Housing for a robot's first wrist joint; 6,000 yearly, IP54. Sizes in mm. Datum: joint axis z crosses port axis x; output faces −z.

- Wear ring: ø75, z −69.9 to −67.4, snaps in.
- Gear: ø70, seat z −42.5; eight M3x20 through its 14 flange, circle 64. Behind it: O-ring 55 x 1.5 and shield ø57.9 x 0.5.
- Stator: ø50, inner end z −23.5.
- Seal ø26 x 4; bearing ø26 x 5 from z −17.5, fixed both ways.
- At z −13, facing +z: M3 standoffs, radius 29.5, at 50°, 180°, 310°; sprung pin ø4.35 x 20, radius 28.5, at 135°.
- Lid: ø78, on a plane tilted 21.5°, z 25.5 on axis, higher toward the port.
- Port: spigot ø65.9, stop x 56.7; radial M3 countersunk screws at x 51.7, at 20°, 90°, 150°, 210°, 270°, 340° from +z.
- Over these screws: rubber ring on a ø72 neck, ø77.6 outside, x 48.6 to 55.2.

Motor heat and wires must get out. Torque: 28 N m, 40 N m in a brake slip.

The stator needs a sleeve inside the barrel, with room for wires between them. A cutter cannot reach all of that room, so I cast the housing in A356 in a metal die with a sand core.

The barrel is 78 mm across with a 3.5 mm wall, and the sleeve is 57 mm across. Three 10 mm ribs join them and carry the motor's heat outward. An 8 mm radius blends barrel into port.

The standoffs and the pin have bosses on the sleeve. Rounded off close to their holes, these would stop 1.5 mm short of the barrel's wall at the standoffs and 2.5 mm at the pin. A sand core cannot be that thin, so all four bosses run outward into the wall over their full height. Near the tops of the two at 50° and 310° the port opens the barrel's wall, so there they run on into the port's wall. The motor leads pass between these two.

The seats shrink from 75 mm at the output to 26 mm at the bearing, so all can be bored from one side and share an axis. A 23 mm shoulder and a ring groove fix the bearing both ways. The gear's floor is 7 mm thick, and its screws engage 20 − 14 = 6 mm.

The port's 66 mm bore leaves 0.1 mm on the spigot. The rubber ring ends 1.5 mm short of the spigot's stop, so by itself it leaves that seam open to splashes and misses IP54: a bead of sealant round the spigot closes the seam at assembly. The ring grips the neck only to x 53.1, and its lip beyond stands free. The screws' heads reach x 51.7 + 2.8 = 54.5, so splashes could get in past them too: each goes in with sealant under its head. Whoever takes this joint off the forearm must clean and seal both afresh. The pin gets a blind 4.5 mm bore, 21 mm deep, with a wider pocket for its spring. An 8 mm hole through the sleeve lets the motor leads out. Powder coat protects the outside; the fits are masked.

The part in build123d (millimetres):

```python
"""Long housing."""

import math
from dataclasses import dataclass, replace
from functools import cache
from build123d import *

WRIST_STEP = 99.7
EDGE = 0.4  # lead-in chamfer
PITCH = {2: 0.4, 3: 0.5, 4: 0.7, 5: 0.8, 6: 1, 8: 1, 20: 1.5}  # M8 and M20 are the sockets' fine threads
CLEAR = {2: 2.4, 3: 3.4, 4: 4.5, 5: 5.5, 6: 6.6}
SUNK_HEAD = 5.6  # ISO 14581 M3
CORD, GLAND = 1.5, (1.2, 2)  # an O-ring's cord, and the depth and width of its groove: squeezed 20%, filled 74%
MARKER, MARKER_AT = (2, 0.3), 1.7  # dots that line up across a coupling, so far from its shoulders
FLANK = 30
FACE_GAP = 0.15
RIDGE_FROM = 2.8
RIDGE_TO = 3.4
CLAMP_ROOM = 6.3
HOLLOW = 1.7
HOLLOW_R = 3.6
NECK_DROP = 2.5
CAVITY_ROOT = 2.45
KEY_TOOTH = 6
PILOT_LENGTH, PILOT_PLAY = 3, 0.1
PILOT_SLOT = 10  # the cavities' cutter runs on through the pilot
BAND = 1.3


@dataclass(frozen=True)
class Coupling:
    name: str
    band: float  # radius over the flat ring
    teeth: int
    tube_d: float  # the arm tube that ends in it
    flare: float  # length of that tube's cone
    dowel: float  # angle from the key tooth to that tube's dowels

    clamp = property(lambda c: c.band - BAND)
    screw = property(lambda c: c.band - 6.7)
    ridge = property(lambda c: c.band - 11)
    neck = property(lambda c: c.ridge - NECK_DROP)
    socket = property(lambda c: c.neck - 3)
    bore = property(lambda c: c.socket - 3)
    seat_d = property(lambda c: c.tube_d - 2 * (TUBE_WALL - TUBE_BORED))


ARM_COUPLING = Coupling("Large", band=58, teeth=16, tube_d=86, flare=14, dowel=180)
TUBE_WALL = 3
TUBE_BORED = 0.5
NECK_D, NECK_BORE, NECK_END, NECK_ROOM = 72, 66, 5, 3.1  # spigot and screw heads get sealant at assembly
NECK_SCREWS = (20, 90, 150, 210, 270, 340)  # unevenly spaced: a neck screws on in one position only
HUB_BOSS, BEARING_TOP, WASHER_AT, WASHER, SHIM, SHAFT_FLAT = 2, 0.5, 2.5, 1, 1, 0.6
STAR = 1.5
STAR_AT = WASHER_AT + WASHER
SPRING_AT = STAR_AT + STAR + WASHER
CIRCLIP_TOP = 10.7
BOARD_AT = 22
BOARD = 1.6
SPACER = 6
PLATE = 1.5
PIN_D = 4.5
PIN_HOLE = 21
PIN_POCKET = 6
PIN_POCKET_DEPTH = 3.5
SEAL = 4
SEAL_PLAY = 0.5
PRELOAD = 1.4
TUBE_SEAT = 9
POST_D = 9
POST_THREAD = 7
RIB = 4
RETAINER_GROOVE = (0.6, 0.9)
WEAR_RING, WEAR_GROOVE, WEAR_BEAD = 2.5, 1, 0.5
SHIELD = 0.5


@dataclass(frozen=True)
class Module:
    """A joint: z runs from the output toward the lid, the fixed port looks along +x, and the two axes cross at the origin."""
    name: str
    r: float  # barrel
    wall: float
    blend: float  # between barrel and port
    out: float  # to the middle of the output's flat ring
    port: float  # to the middle of the port's flat ring
    rim: float  # the lid's slanted seat, on the axis
    slant: float
    top: float  # of the lid
    top_r: float
    top_edge: float
    posts: tuple  # angles of the lid screws
    post_r: float
    gear_face: float  # output face of the gear
    gear_seat: float
    floor: float
    gear: tuple  # diameters: outer ring, output ring, cam
    gear_ring: float  # length of the outer ring
    gear_seal: float  # bore of the O-ring behind it
    cam: float  # length of the wave generator
    gear_screws: tuple  # thread, length, count, circle
    flange_screws: tuple
    cam_screws: tuple  # none: it is keyed, and clamped by the front bearing
    cam_hub: tuple  # the shaft's seat and collar for it
    wear_d: float
    motor: tuple  # diameters: stator, air gap, rotor bore
    stack: float
    coil: float  # height of the end windings
    bearing: tuple  # bore, outside, width
    preload: tuple  # wave washer behind the front bearing: bore, sheet, newtons
    seal_case: float  # of the front seal
    circlip: tuple  # DIN 471: thickness, groove, width, lugs
    clutch: tuple  # spring and washers on the brake star: outside, free height, newtons
    shaft_bore: float
    tube: tuple  # outside, bore
    deck: float
    pin: tuple  # radius and angle of the brake pin
    ribs: tuple
    encoder: tuple  # motor ring: bore, outside, pole pairs
    nonius: tuple  # output ring: bore and outside of its two tracks, pole width
    board_r: float
    plugs: tuple  # name, x, y and angle of each: motor, power and data to the port, power and data to the cable tube
    rise: float  # x of the wires that come up from the port
    seats: tuple  # angles of the three wires in the cable tube
    bay: tuple  # x and half width of the cover plate's opening
    grommet: tuple  # its hole in the panel, flanges
    lead_hole: float
    wire: float
    rated: float
    peak: float
    drop: float = 0  # by which a longer barrel sets the works further from the lid

    clamped = property(lambda m: m.name == "Large")
    room = property(lambda m: CLAMP_ROOM if m.clamped else NECK_ROOM)
    port_r = property(lambda m: m.r - 1)
    port_bore = property(lambda m: ARM_COUPLING.bore if m.clamped else NECK_BORE / 2)
    mouth = property(lambda m: m.room - m.out)
    wear_seat = property(lambda m: m.mouth + WEAR_RING)
    sleeve_r = property(lambda m: m.motor[0] / 2 + m.wall)
    seal_d = property(lambda m: m.bearing[0] + 3)
    brake_d = property(lambda m: m.bearing[0] - 1)
    flats = property(lambda m: m.brake_d - 2 * SHAFT_FLAT)
    circlip_at = property(lambda m: CIRCLIP_TOP - m.circlip[0])
    spring_height = property(lambda m: m.circlip_at - SHIM - SPRING_AT)
    boss_r = property(lambda m: m.bearing[1] / 2 + 3.5)
    shoulder_d = property(lambda m: m.bearing[1] - 3)
    pilot_end = property(lambda m: m.gear_face + FLANGE_PILOT)
    pilot_d = property(lambda m: m.gear[2] + 1.5)
    flange_groove = property(lambda m: m.pilot_d - 2 * GLAND[0])
    flange_seal = property(lambda m: math.floor(m.flange_groove))
    shield_d = property(lambda m: m.gear_seal + 2 * CORD)
    shield_seat = property(lambda m: m.gear_seat + GLAND[0] + SHIELD)
    waist = property(lambda m: m.motor[2] + 2)
    front_bearing = property(lambda m: m.pilot_end - m.bearing[2])
    front_seal = property(lambda m: m.front_bearing - PRELOAD - SEAL_PLAY - SEAL)
    rear_bearing = property(lambda m: m.deck + BEARING_TOP - m.bearing[2])
    rear_seal = property(lambda m: m.rear_bearing - 1 - SEAL)
    hub_end = property(lambda m: m.front_seal - TUBE_SEAT)
    tube_seat = property(lambda m: m.tube[0] - 0.5)
    stack_top = property(lambda m: m.rear_seal - 1)
    leads_at = property(lambda m: m.stack_top + m.coil + m.wire / 2 + 0.2)
    lead_spots = property(lambda m: [k * (m.wire + 0.8) for k in (-1, 0, 1)])
    cam_seat = property(lambda m: m.pilot_end + 1 + m.cam)
    board_top = property(lambda m: m.deck + BOARD_AT + BOARD)
    plate_top = property(lambda m: m.board_top + SPACER + PLATE)


SMALL = Module("Small", r=39, wall=3.5, blend=8, out=48, port=WRIST_STEP - 48, rim=25.5, slant=21.5, top=54, top_r=35.5, top_edge=7,
               posts=(50, 180, 310), post_r=29.5, gear_face=-40.5, gear_seat=-17.5, floor=7, gear=(70, 50, 35), gear_ring=14, gear_seal=55, cam=7,
               gear_screws=(3, 20, 8, 64), flange_screws=(3, 10, 8, 43), cam_screws=(), cam_hub=(18, 23), wear_d=75,
               motor=(50, 35, 26), stack=14, coil=4, bearing=(17, 26, 5), preload=(21.4, 0.35, 60), seal_case=22, circlip=(1, 15.2, 2.2, 3.7), clutch=(24, 4.4, 85),
               shaft_bore=13, tube=(12, 9), deck=12, pin=(28.5, 135), ribs=(135, 180, 225), encoder=(37, 44, 50), nonius=(15, 30, 1.28), board_r=34,
               plugs=(("Small motor plug", 22, 0, 0), ("Small power plug", 22, 12.3, 0), ("Data plug", 22, -11, 0), ("Small power plug", 0, 19, 270), ("Data plug", 12, 4, 0)),
               rise=32.5, seats=(210, 90, 330), bay=(-10, 18), grommet=(10, 13), lead_hole=8, wire=1.6, rated=11, peak=28)
LONG = replace(SMALL, drop=25)  # wrist 1
FLANGE_PILOT = 6.5
STATOR_SHOULDER = 1
LEAD_DROP = 0.8
UP = (Align.CENTER, Align.CENTER, Align.MIN)
DOWN = (Align.CENTER, Align.CENTER, Align.MAX)
CUT = Mode.SUBTRACT


def tan(degrees):
    return math.tan(math.radians(degrees))


def polar(r, degrees):
    return r * math.cos(math.radians(degrees)), r * math.sin(math.radians(degrees))


def circle_of(count, d, start=0):
    return [polar(d / 2, start + 360 * k / count) for k in range(count)]


def figure(points, plane=Plane.XZ):
    """A closed outline; a point with a third number is reached by an arc of that radius."""
    with BuildSketch(plane) as sketch:
        with BuildLine():
            for a, b in zip(points, [*points[1:], points[0]]):
                if len(b) == 3:
                    RadiusArc(a[:2], b[:2], b[2])
                elif math.dist(a[:2], b) > 1e-6:
                    Line(a[:2], b)
        make_face()
    return sketch.sketch


def steps(start, *lands):
    """Points (radius, z) along lands given as (diameter, z where it ends)."""
    chain = []
    for d, end in lands:
        chain += [(d / 2, start), (d / 2, end)]
        start = end
    return chain


def lifted(chain, dz):
    return [(r, z + dz, *arc) for r, z, *arc in chain]


def reverse(chain):
    """The same chain from its other end; an arc's radius stands with the point that it reaches."""
    return [(*p[:2], *(-r for r in q[2:])) for p, q in zip(chain[::-1], [(), *chain[:0:-1]])]


def turned(outside, inside=None):
    """A solid of revolution about z between two chains that both rise."""
    inside = inside or [(0, outside[0][1]), (0, outside[-1][1])]
    with BuildPart() as body:
        revolve(figure(outside + reverse(inside)), Axis.Z)
    return body.part


def tapped(d, depth):
    """A blind thread below z = 0, drilled three pitches deeper."""
    return turned(steps(-depth - 3 * PITCH[d], (d - PITCH[d], -depth), (d, 0)))


def facing(point, way):
    return Plane(point, z_dir=way).location


def radial_places(r):
    return [Rot(0, 0, angle) * facing((r, 0, 0), (1, 0, 0)) for angle in NECK_SCREWS]


def marker(r, z, side=1):
    return facing((0, side * r, z), (0, side, 0))


def marker_dot():
    d, depth = MARKER
    return turned([(0, -depth - 0.3 * d), *steps(-depth, (d, 1))])


def ridge_chain(c):
    return [(c.ridge - HOLLOW, FACE_GAP), (c.ridge, RIDGE_FROM, HOLLOW_R), (c.ridge, RIDGE_TO), (c.neck, RIDGE_TO + NECK_DROP * tan(FLANK)), (c.neck, CLAMP_ROOM)]


def pilot_chain(c):
    r = c.socket - PILOT_PLAY / 2
    return [(r - EDGE, -PILOT_LENGTH), (r, EDGE - PILOT_LENGTH), (r, FACE_GAP), *ridge_chain(c)]


def neck_chain():
    return [(NECK_D / 2 - EDGE, -NECK_END), *steps(EDGE - NECK_END, (NECK_D, NECK_ROOM))]


def tooth_half(depth, k):
    """Half the width of tooth or cavity k at that depth in the mating flange."""
    return (CAVITY_ROOT - depth) / tan(FLANK) + (KEY_TOOTH / 2 if k == 0 else 0)


def spoke_plane(c, k):
    return Plane.YZ.rotated((0, 0, 360 * k / c.teeth)).offset(c.bore - 3)


@cache
def coupling_cavities(c):
    with BuildPart() as cavities:
        for k in range(c.teeth):
            root, mouth = tooth_half(CAVITY_ROOT, k), tooth_half(FACE_GAP, k)
            side = [(root, CAVITY_ROOT), (mouth, FACE_GAP), (root + PILOT_SLOT / 2, FACE_GAP), (root + PILOT_SLOT / 2, -PILOT_LENGTH - 1)]
            plane = spoke_plane(c, k)
            extrude(figure(side + [(-y, z) for y, z in side[::-1]], plane), 15, dir=plane.z_dir)
    return cavities.part


@cache
def neck_holes():
    sink = (SUNK_HEAD - CLEAR[3]) / 2
    with BuildPart() as holes:
        with Locations(*radial_places(NECK_D / 2)):
            add(turned([(CLEAR[3] / 2, -4), (CLEAR[3] / 2, -sink), (SUNK_HEAD / 2 + 0.6, 0.6)]))
    return holes.part


def rim_plane(m, lift=0):
    return Plane(Pos(0, 0, m.rim) * Rot(0, -m.slant, 0)).offset(lift)


def port_place(m):
    return Plane((m.port, 0, 0), x_dir=(0, 0, 1), z_dir=(-1, 0, 0)).location


def port_chain(m):
    return pilot_chain(ARM_COUPLING) if m.clamped else neck_chain()


def gear_screw_spots(m):
    return circle_of(*m.gear_screws[2:], start=0 if m.clamped else 22.5)


def housing_bores(m):
    """Seats of wear ring, gear, grease shield and stator, and those of seal and rear bearing; those of gear, stator and seal have a lead-in."""
    gear, stator, bearing, boss = m.gear[0] / 2, m.motor[0] / 2, m.bearing[1] / 2, m.rear_seal
    front = [*steps(m.mouth, (m.wear_d, m.wear_seat)), (gear + EDGE, m.wear_seat), (gear, m.wear_seat + EDGE), (gear, m.gear_seat),
             *steps(m.gear_seat, (m.shield_d, m.shield_seat)), (stator + EDGE, m.shield_seat), (stator, m.shield_seat + EDGE), (stator, m.stack_top)]
    rear = [(bearing + EDGE, boss), *steps(boss + EDGE, (m.bearing[1], m.rear_bearing + m.bearing[2]), (m.shoulder_d, m.deck + HUB_BOSS))]
    return lifted(front, -m.drop), lifted(rear, -m.drop)


@cache
def housing_skin(m, stock=0):
    """Barrel and port, blended into each other."""
    with BuildPart() as skin:
        Cylinder(m.r, 6 * m.r, rotation=(0, 0, 180))
        with BuildSketch(Plane((0, 0, 0), x_dir=(0, 0, -1), z_dir=(1, 0, 0))):
            Circle(m.port_r)
        extrude(amount=2 * m.r)
        fillet(skin.edges().filter_by(GeomType.BSPLINE), m.blend)
        split(bisect_by=rim_plane(m, stock), keep=Keep.BOTTOM)
        split(bisect_by=Plane.XY.offset(m.mouth - m.drop - stock))
        split(bisect_by=Plane.YZ.offset(m.port - m.room + stock), keep=Keep.BOTTOM)
    return skin.part


@cache
def housing_room(m, stock=0):
    """The cored room round the motor's sleeve, from the port up to the lid."""
    floor, deck, inner, low = m.gear_seat + m.floor - m.drop, m.deck + stock - m.drop, m.port_r - m.wall - 0.5, -3 * m.r
    throat, mouth = m.room + m.wall, m.port_bore - 1.5
    with BuildPart() as room:
        with Locations(port_place(m)):
            add(turned([(mouth, -30), (mouth, throat), (inner, throat + (inner - mouth) * tan(FLANK)), (inner, m.port)]))
        with Locations((0, 0, floor)):
            Cylinder(m.r, -low, align=DOWN, rotation=(0, 0, 180), mode=CUT)
            Cylinder(m.r - m.wall, m.top + 20 - floor, align=UP, rotation=(0, 0, 180))
        with BuildSketch(Plane.XY.offset(deck)):  # sleeve, with bosses for standoffs and brake pin that run into the wall of barrel or port
            Circle(m.sleeve_r)
            for r, angle in [*((m.post_r, a) for a in m.posts), m.pin]:
                with Locations(Rot(0, 0, angle) * Pos(r + 5, 0)):
                    SlotCenterToCenter(30, POST_D)
        extrude(amount=low, mode=CUT)
        with BuildSketch(Plane.XY.offset(m.stack_top - m.drop)):  # ribs lead the motor's heat to the barrel
            with Locations(*[Rot(0, 0, a) * Pos(m.r - 10, 0) for a in m.ribs]):
                Rectangle(20, RIB if m.clamped else POST_D + 1)
        extrude(amount=low, mode=CUT)
        with Locations((0, 0, deck)):
            Cylinder(m.boss_r + stock, HUB_BOSS - stock, align=UP, mode=CUT)
    return room.part


def motor_room(m):
    """The cored ring that takes the end windings, round the bearing's boss."""
    r, roof = m.motor[0] / 2 - STATOR_SHOULDER, m.deck - m.wall
    return turned(lifted([(r, m.gear_seat - 2), (r, roof), (m.boss_r, roof), (m.boss_r, m.rear_seal)], -m.drop))


def housing_markers(m):
    return [marker(m.r, m.mouth + CLAMP_ROOM), port_place(m) * marker(m.port_r, CLAMP_ROOM + MARKER_AT)] * m.clamped


m = LONG

deck, thread = m.deck - m.drop, m.gear_screws[0]
with BuildPart() as housing:
    add(housing_skin(m))
    with Locations(port_place(m)):
        add(turned(port_chain(m)))
        Cylinder(m.port_bore, 2 * (m.room + m.wall + 1.5), mode=CUT)
        add(coupling_cavities(ARM_COUPLING) if m.clamped else neck_holes(), mode=CUT)
    add(housing_room(m), mode=CUT)
    add(motor_room(m), mode=CUT)
    for bore in housing_bores(m):
        add(turned(bore), mode=CUT)
    with Locations((0, 0, m.wear_seat - m.drop)):
        Cylinder(m.wear_d / 2 + WEAR_BEAD, WEAR_GROOVE, align=DOWN, mode=CUT)
    with Locations((0, 0, m.rear_bearing - m.drop)):
        Cylinder(m.bearing[1] / 2 + RETAINER_GROOVE[0], RETAINER_GROOVE[1], align=DOWN, mode=CUT)
    with Locations(*[(x, y, m.gear_seat - m.drop) for x, y in gear_screw_spots(m)]):
        Cylinder(thread / 2, m.floor, align=UP, mode=CUT)
    with Locations(*[(*polar(m.post_r, a), deck) for a in m.posts]):
        add(tapped(3, POST_THREAD), mode=CUT)
    with Locations((*polar(*m.pin), deck)):
        add(turned([(0, -PIN_HOLE - 0.3 * PIN_D), *steps(-PIN_HOLE, (PIN_D, -PIN_POCKET_DEPTH), (PIN_POCKET, 0))]), mode=CUT)
    with Locations(facing((m.sleeve_r + 1, 0, m.leads_at - LEAD_DROP - m.drop), (1, 0, 0))):  # way out for the motor's leads
        add(turned([(0, -m.wall - 3.5 - 0.3 * m.lead_hole), *steps(-m.wall - 3.5, (m.lead_hole, 0))]), mode=CUT)
    for place in housing_markers(m):
        add(place * marker_dot(), mode=CUT)

result = housing.part
```
